- For the front of a valve positioner's control box: a pane over a small lit display, status lamps and an infrared receiver.
- The display must be readable and the remote's infrared must get through, but the circuit board behind shouldn't show.
- Opening in the cover: 57.1 × 33.6 mm at the pane.
- Behind it is a recess with a flat ledge. The recess is 61.8 × 38.3 mm at the ledge, widens inward, and has corners of about 3 mm radius.
- The display's glass begins 3.8 mm behind the ledge.
- The pane is fitted from inside, bonded to the ledge with neutral-curing silicone adhesive, and must keep water out to IP67 along the ledge.
- No load but a finger's push.
- Quantity: 3000 a year.

A flat pane with no features needs no mould, so it is laser-cut from sheet. Smoked acrylic hides the board, while the lit display and the lamps shine through. It also lets infrared pass, so the receiver needs no hole of its own.

The pane is 61.2 × 37.7 mm. That leaves about 0.3 mm all round in the recess, enough to drop in from behind and still sit centred. It overlaps the opening by 2 mm on every side, which is the width of the sealing joint. The adhesive there also holds the pane, since a push from outside acts away from the ledge: a hard push of 50 N on about 390 mm² is 0.13 MPa, which is little for silicone adhesive.

Corners of 2.5 mm radius keep it off the recess's corners. At 2 mm thick it leaves 1.8 mm to the display's glass, so a push on the pane doesn't reach the display.

CAD program (FreeCAD, mm):

```python
"""Display window."""

import FreeCAD as App
import Part
from FreeCAD import Vector

PANE_W = 57
PANE_H = 33.5
PANE_T = 2


def centred(w, h, t, radius):
    """A plate centred on the origin, with its upright edges rounded."""
    plate = Part.makeBox(w, h, t, Vector(-w / 2, -h / 2, 0))
    upright = [e for e in plate.Edges if abs(e.BoundBox.ZLength - t) < 0.01]
    return plate.makeFillet(radius, upright)


result = centred(PANE_W + 4.2, PANE_H + 4.2, PANE_T, 2.5)
Part.show(result)
```
